Each side of a robot's forearm is closed by a plastic cover over a belt drive. I need the seal between cover and casting, the same piece for left and right.

Datum: the wrist axis, with x forward. The seam follows a 42 radius round the axis, widens to 96 high, and ends square at x −203 with 8 mm corners. The casting's flat rim there is at least 5 mm wide, but only 4.1 round the wrist axis, where a recess of 37 radius begins.

The cover's edge is 2 thick and set 0.85 in from that outline. Its four screw bosses, 6.4 across, at (−193, ±37) and (−40, ±37), stand on the casting and hold the edge 0.8 above it. The cover also has a window, x −184 to −169 and z ±27, with a 1.6 mm wall round it that presses on a flat block flush with the rim. The block spans x −184.5 to −167 and z ±40, and a 0.5 gap parts it from the casting behind it.

Dust, drips and some grease; 5 to 40 °C. 1,800 a year.

The cover's bosses fix the gap at 0.8 mm, so the free thickness decides the squeeze. A 1 mm sheet is pressed by 20%, whoever tightens the screws. NBR stands the grease. A steel-rule die cuts the whole outline at one stroke, and the shape is symmetrical about the forearm's axis, so one die serves both sides.

The band is 3.8 wide. It starts 0.2 inside the cover's edge, so it doesn't show, and runs about 2 mm past the inside of the 2 mm wall to allow for misplacement.

At each screw it widens to a ring 15 across with a 6.6 hole. The boss passes through and locates the gasket.

Round the window the sheet is left at least 3 mm wide for the 1.6 mm wall. At the window's back edge that wall has only 0.4 mm of the block under it, then the 0.5 gap, then the casting. Play at the screws can take the 0.4 away and let drips into the gap, so the gap is filled flush with neutral-cure silicone along the block's whole back edge, once the block is screwed down. The wall then presses the sheet on a closed face over its full 1.6 mm. The silicone cures before the gasket is laid, or the two would stick together and the sheet would tear when the cover comes off. Whoever takes the block out cuts the filling and renews it. Behind the window the sheet is joined to the outer band, so the piece stays whole when handled.

CAD program (CadQuery, mm):

```python
"""Forearm gasket."""

import math
import cadquery as cq

GASKET = 1


def oblong(u0, u1, v0, v1, r=0):
    return [(u0 + r, v0 + r, r), (u1 - r, v0 + r, r), (u1 - r, v1 - r, r), (u0 + r, v1 - r, r)]


def tangents(corners):
    """The outward angle of the straight that leaves each corner."""
    return [math.atan2(b[1] - a[1], b[0] - a[0]) - math.acos((a[2] - b[2]) / math.dist(a[:2], b[:2])) for a, b in zip(corners, corners[1:] + corners[:1])]


BOSS_R = 5
FORE_REAR = -203
FORE_TOP = 48
FORK_R = 42
FORE_RIM = 44
FORE_SIDE = [(0, 0, FORK_R), (-66, FORE_TOP - 40, 40), (FORE_REAR + 8, FORE_TOP - 8, 8), (FORE_REAR + 8, 8 - FORE_TOP, 8), (-66, 40 - FORE_TOP, 40)]
FORE_COVER_INSET = 0.85
FORE_COVER_SCREWS = [(-193, 37), (-193, -37), (-40, 37), (-40, -37)]
OUTLET_X, OUTLET_WINDOW = -176.5, oblong(-184, -169, -27, 27, 5)
WELL_R = 3.2
MANIFOLD_FRONT = OUTLET_X + 9.5


def seat():
    return cq.Workplane("XZ", origin=(0, FORE_RIM, 0))


def plate(corners, inset=0):
    """A gasket-thick plate on the seat, bounded by arcs and their tangents."""
    def rim(corner, angle):
        return corner[0] + (corner[2] - inset) * math.cos(angle), corner[1] + (corner[2] - inset) * math.sin(angle)

    out = tangents(corners)
    sketch = seat().moveTo(*rim(corners[0], out[-1]))
    for k, corner in enumerate(corners):
        if corner[2] != inset:
            turn = (out[k] - out[k - 1]) % (2 * math.pi)
            sketch = sketch.threePointArc(rim(corner, out[k - 1] + turn / 2), rim(corner, out[k]))
        if k < len(corners) - 1:
            sketch = sketch.lineTo(*rim(corners[k + 1], out[k]))
    return sketch.close().extrude(-GASKET)


cover = plate(FORE_SIDE, FORE_COVER_INSET + 0.2)
bosses = seat().pushPoints(FORE_COVER_SCREWS).circle(BOSS_R + 2.5).extrude(-GASKET)
wells = seat().pushPoints(FORE_COVER_SCREWS).circle(WELL_R + 0.1).extrude(-GASKET)

seal = (
    cover.cut(plate(FORE_SIDE, FORE_COVER_INSET + 4))
    .union(bosses)
    .cut(wells)
    .union(plate(oblong(FORE_REAR, MANIFOLD_FRONT + 1, -31, 31, 5)))
    .union(plate(oblong(FORE_REAR, FORE_COVER_SCREWS[0][0] - WELL_R - 1, -35, 35)))
    .cut(plate(OUTLET_WINDOW))
    .intersect(cover)
)

result = seal
```
